Each wrist shaft of the robot runs in two angular contact bearings, 15 × 35 × 11, set back to back with 37 mm between them. An outer sleeve with a 30.5 bore keeps the outer rings apart. Your part does the same for the inner rings, and its length against that sleeve sets the preload.

The shaft is 15 mm; the inner rings measure 21 across at their faces. An M5 screw at the shaft's end clamps the whole stack with roughly 6 kN. Shaft, inner rings and your part spin together in grease at up to 2,400 rpm; the outer sleeve stands still. There are two such shafts in a robot, so plan for 3,000 a year.

A plain tube does this job: 37 mm long, 20 outside, 15.2 inside. At 3,000 a year the cheapest way is turning from bar in free-cutting 11SMnPb30, with both ends faced and the length picked at assembly.

The strength is ample. After 0.3 mm chamfers the ends have about 100 mm², so 6 kN presses them with 60 MPa.

The 20 mm outside stays within the 21 of the inner rings, so nothing touches the cages or the fixed rings, and it leaves 5 mm all round to the outer sleeve. The bore has 0.2 of play: the shaft centres the bearings, and the spacer only has to slide on.

CAD program (FreeCAD, mm):

```python
"""Shaft spacer."""

import FreeCAD as App
import Part
from FreeCAD import Vector

B7202_BORE = 15
B7202_WIDTH = 11
SHAFT_BEARING_X = (568, 616)
SHAFT_SPACER_L = SHAFT_BEARING_X[1] - SHAFT_BEARING_X[0] - B7202_WIDTH
OUTSIDE = 20
INSIDE = B7202_BORE + 0.2
EDGE = 0.3


def make_shaft_spacer():
    outside = Part.makeCylinder(OUTSIDE / 2, SHAFT_SPACER_L)
    inside = Part.makeCylinder(INSIDE / 2, SHAFT_SPACER_L + 2, Vector(0, 0, -1))
    spacer = outside.cut(inside)
    # a lead-in on each end, outside and in the bore
    rims = [e for e in spacer.Edges if isinstance(e.Curve, Part.Circle)]
    return spacer.makeChamfer(EDGE, rims)


result = make_shaft_spacer()
Part.show(result)
```
